A drone motor's three leads pass through the floor of its mounting flange into a closed pod. Rain that falls through the open motor runs along this floor to a drain at the rim. Half of the motors hang upside down.

Design the seal for the passage. The slot is 36 × 16 mm with fully round ends, through a floor 5.5 mm thick. Datum: the motor's axis, with the slot's centre at x = -32 mm and its length along y. The leads are 8.5 mm over their silicone insulation and pass side by side along the slot. They are drawn through before the motor is bolted down, and have no plugs on them yet.

Water must not stand against a raised edge. Vibration is constant. We fit 96 a year.

Bare-ended leads can be threaded through closed holes, so this seal needs no slits. I cut it by laser from 5 mm EPDM sheet, which is soft enough to seal and stands weather.

At 5 mm it is thinner than the 5.5 mm floor. It can sit flush with the wet side and leave no lip to dam the water.

The outline is 36.6 × 16.6 mm, 0.6 mm over the slot in both directions, so the rubber is squeezed all round and stays put under vibration.

The three holes are 8.5 mm, the size of the insulation, at 11 mm pitch. That leaves 2.5 mm of rubber between neighbours and 3 mm at the ends. A wider pitch would thin the ends, and a narrower one the bridges, which are already the thinnest places.

The model, in CadQuery:

```python
"""Motor grommet. The origin is on the motor's axis: the slot's centre lies at x = -32, and its length runs along y."""

import cadquery as cq

GROMMET_T, SQUEEZE = 5, 0.6
POWER_D = 8.5
RISER_X, RISER_SLOT, RISER_PITCH = -32, (36, 16), 11  # the motor's three leads pass a grommet in the gutter's floor


result = (
    cq.Workplane("XY", origin=(RISER_X, 0, 0))
    .slot2D(RISER_SLOT[0] + SQUEEZE, RISER_SLOT[1] + SQUEEZE, 90)
    .extrude(GROMMET_T)
    .cut(
        cq.Workplane("XY", origin=(RISER_X, 0, 0))
        .pushPoints([(0, k * RISER_PITCH) for k in (-1, 0, 1)])
        .circle(POWER_D / 2)
        .extrude(GROMMET_T)
    )
)
```
